The table top of an isolation frame is a core of two steel plates with rubber between them. It needs a clean outer skin on its top and all four sides.

Origin: centre of the top; x right, y to the rear.
- Core: 1412.4 x 1152 x 48.45 mm, upright corners rounded to 6 mm; it is bonded to the skin
- Four isolators centred at (±485, ±362), each held by four M8 screws on a 142 mm square, with an M16 lifting thread in the core at its centre
- Transit restraints: M8 screws at x = ±402 and ±464, y = -160 and -120
- M6 earth studs at (615, -404) and (-570, 90)
- Cable bush at (-495, 90): 69.8 mm outside, flange 76 mm
- The isolators and the transit restraints are clamped down on the skin, which carries no other load
- Clean room; wiped with alcohol, so no open joints on top and no coating that chips
- 40 a year

Clamped parts and constant wiping are hard on paint, so the skin is bare stainless 304. It is one sheet of 2.28 mm, laser cut and folded on a long brake into a shallow pan, open downward. The top face therefore has no seam but for its four corners, and 40 a year would never pay for a press tool.

The pan measures 1422.4 x 1162 mm outside. That leaves 2.7 mm round the core, more than the 2.28 mm inside radius of the folds, so the core's edges don't catch in them and it lies flat for bonding. The sides are 50.8 mm deep overall and just cover the core, 48.45 mm plus the sheet. At the corners they close to 0.2 mm, tight enough to weld and dress. Above that, where the folds meet, their relief leaves a notch 5.7 mm each way, open through the top face. A seam weld alone won't close it: the maker must plug it with a piece of stainless, weld that in and dress it flush.

Holes are looser than the screws, because the threads are in the core and bonding may shift it: 10 mm for M8, 18 mm for the M16 lifting eyes and 7 mm for the earth studs. The cable hole is 70 mm and guides the bush.

CAD program (build123d, mm):

```python
"""Top pan. Its corners, which the maker welds and dresses, are left as folded."""

from build123d import *

TOP_L = 1422.4
TOP_W = 1162
TOP_T = 50.8
SKIN_T = 2.28
CABLE_PORT, CABLE_PORT_D = (-495, 90), 70
TOP_STUD = (615, -404)
BOND_STUD = (CABLE_PORT[0] - 75, CABLE_PORT[1])
MODULE_X = 485
MODULE_Y = 362
BASE_BOLT = 71
LOCK_X = 378
LOCK_Y = -140
LOCK_ROWS = (24, 86)
LOCK_PITCH = 40
LOCK_HOLES = [(x, s * LOCK_PITCH / 2) for x in LOCK_ROWS for s in (-1, 1)]  # the four screws of one transit restraint
CORNERS = [(-1, -1), (1, -1), (1, 1), (-1, 1)]
SIDES = (-1, 1)
UP = (0, 0, 1)
RIGHT = (1, 0, 0)
REAR = (0, 1, 0)
BELOW = (Align.CENTER, Align.CENTER, Align.MAX)


def spot(x, y, z, way=UP, across=None):
    """A place on a face that looks along way; holes and screws run the other way."""
    return Location(Plane((x, y, z), x_dir=across or (REAR if way[0] else RIGHT), z_dir=way))


def grid(l, w):
    return [(sx * l / 2, sy * w / 2) for sx, sy in CORNERS]


def drill(places, d, depth):
    with Locations(*places):
        Cylinder(d / 2, depth, align=BELOW, mode=Mode.SUBTRACT)


def slab(x0, x1, y0, y1, z0, z1, mode=Mode.ADD):
    with Locations(((x0 + x1) / 2, (y0 + y1) / 2, (z0 + z1) / 2)):
        Box(abs(x1 - x0), abs(y1 - y0), abs(z1 - z0), mode=mode)


def outline(*corners):
    """A face through corners (x, y) or (x, y, radius)."""
    points = [c[:2] for c in corners]
    clockwise = sum(a[0] * b[1] - a[1] * b[0] for a, b in zip(points, points[1:] + points[:1])) < 0
    with BuildSketch() as face:
        Polygon(*(points[::-1] if clockwise else points), align=None)
        for x, y, radius in (c for c in corners if len(c) == 3):
            fillet(face.vertices().sort_by_distance((x, y, 0))[0], radius)
    return face.sketch


def bent_channel(w, h, t):
    """Sheet bent to a U at an inside radius of one thickness: its back on y = 0, its legs toward +y."""
    return outline((-w / 2, h), (-w / 2, 0, 2 * t), (w / 2, 0, 2 * t), (w / 2, h), (w / 2 - t, h), (w / 2 - t, t, t), (t - w / 2, t, t), (t - w / 2, h))


def folded_pan(l, w, h, t):
    """A floor on z = 0 with four walls folded up; the corners are relieved and close to 0.2."""
    with BuildPart() as pan:
        extrude(Plane.XZ * bent_channel(l, h, t), w / 2 - 2.5 * t, both=True)
        extrude(Plane.YZ * bent_channel(w, h, t), l / 2 - 2.5 * t, both=True)
        for s in SIDES:
            slab(-l / 2, l / 2, s * (w / 2 - t), s * w / 2, 2.5 * t, h)
            slab(s * (l / 2 - t), s * l / 2, t + 0.2 - w / 2, w / 2 - t - 0.2, 2.5 * t, h)
    return pan.part


MODULE_AXES = grid(2 * MODULE_X, 2 * MODULE_Y)
MODULE_BOLTS = [(x + u, y + v) for x, y in MODULE_AXES for u, v in grid(2 * BASE_BOLT, 2 * BASE_BOLT)]
LOCK_BOLTS = [(s * (LOCK_X + x), LOCK_Y + y) for s in SIDES for x, y in LOCK_HOLES]

with BuildPart() as pan:
    add(folded_pan(TOP_L, TOP_W, TOP_T, SKIN_T), rotation=(180, 0, 0))
    drill([spot(x, y, 0) for x, y in MODULE_BOLTS + LOCK_BOLTS], 10, SKIN_T)
    drill([spot(x, y, 0) for x, y in MODULE_AXES], 18, SKIN_T)
    drill([spot(*TOP_STUD, 0), spot(*BOND_STUD, 0)], 7, SKIN_T)
    drill([spot(*CABLE_PORT, 0)], CABLE_PORT_D, SKIN_T)

result = pan.part
```
